For the suction fan of a window cleaning robot, 50,000 a year, design the bladed wheel that must give 4 kPa at 27,000 rpm and 6 kPa at 33,000 rpm with the inlet nearly shut, turning anticlockwise seen from the motor. It is carried by a knurled brass hub, 7 mm across and 5 mm long, whose upper end bears on the motor's bell at z = 0; a separate flat ring closes the blades from below, with its upper face at z = -6.2 mm and a 22 mm eye for the air. The housing round it has a 66 mm bore, with vanes 1.3 mm above z = 0; the air is damp and carries some lint, and the motor gives 0.014 N m continuously.

Pressure comes from tip speed. Blades out to 29.7 mm radius run at 84 m/s at 27,000 rpm, so ρu² is 8.5 kPa, and the wheel must turn about 47 % of that into pressure. I use nine backward-curved blades, swept by 55° and 1.4 mm thick, because they load the motor less when the flow rises. They start just outside the eye.

The back plate is 1.6 mm thick and 61.6 mm across, which leaves about 2 mm to the housing. Its rim stands a little beyond the blades, so material can be notched away there for balancing. To G6.3 at 33,000 rpm, the centre of mass may be only 6.3 / 3,456 = 0.0018 mm off.

The blades stand 5 mm high and reach 0.4 mm into the closing ring, which locates it for welding. At top speed the rim runs at 106 m/s, and ρv² gives about 15 MPa, well within glass-filled nylon. The wheel is moulded round the hub, whose knurl holds it, with a rounded boss to spread the load.

The model, in build123d:

```python
"""Impeller. Moulded round its brass hub. Heights count from the window pane: the brief's z = 0 is FAN_SEAT_Z here, and the motor is toward +z."""

import math
from build123d import *

DRAFT = 0.6
INLET_R = 11
IMPELLER_R, BLADES, BLADE_T, BLADE_SWEEP = 30.8, 9, 1.4, 55
BALANCE_RIM = 1.8  # beyond the end of the blades' centre line; their round ends leave 1.1 of it free
SHROUD_Z, SHROUD_T, BLADE_SINK = 52.1, 1.4, 0.4
FAN_SEAT_Z, BACK_T = 59.7, 1.6
FAN_HUB_D = 7
FAN_HUB_L = 5


def prism(outline, z0, z1, draft=DRAFT):
    """An outline drawn from height z0 to z1; it narrows by the draft on its way, or widens if that is negative."""
    way, solids = math.copysign(1, z1 - z0), []
    for face in outline.faces():
        solid = Solid.extrude(face.moved(Pos(0, 0, z0)), (0, 0, z1 - z0))
        sides = [f for f in solid.faces() if abs(f.normal_at().Z) < 0.5]
        solids.append(solid.draft(sides, Plane((0, 0, z0), z_dir=(0, 0, way)), draft) if draft else solid)
    return Compound(solids)


def turned(*profile):
    """The solid of revolution about z of a profile of (r, z) or (r, z, corner radius)."""
    with BuildPart() as solid:
        with BuildSketch(Plane.XZ) as section:
            Polygon(*[p[:2] for p in profile], align=None)
            for r, z, radius in (p for p in profile if len(p) == 3):
                fillet(section.vertices().sort_by_distance((r, z, 0))[0], radius)
        revolve(axis=Axis.Z)
    return solid.part


def blades(t):
    """Backward-curved blades in plan."""
    at = lambda r, share: (r * math.cos(math.radians(BLADE_SWEEP * share)), -r * math.sin(math.radians(BLADE_SWEEP * share)))
    with BuildLine() as camber:
        ThreePointArc(at(INLET_R + 2.5, 0), at(21, 0.6), at(IMPELLER_R - BALANCE_RIM, 1))
    with BuildSketch() as plan:
        with PolarLocations(0, BLADES):
            SlotArc(camber.edge(), t)
    return plan.sketch


# Welded and pressed on its motor, it is balanced to G6.3 by notches in the rims of back plate and shroud; they are not drawn
under, low, r = FAN_SEAT_Z - BACK_T, FAN_SEAT_Z - FAN_HUB_L, FAN_HUB_D / 2
with BuildPart() as impeller:
    add(turned((r, FAN_SEAT_Z), (IMPELLER_R, FAN_SEAT_Z), (IMPELLER_R, under), (r + 2, under, 1.5), (r + 1.6, low), (r, low)))
    add(prism(blades(BLADE_T), under, SHROUD_Z + SHROUD_T - BLADE_SINK))

result = impeller.part
```
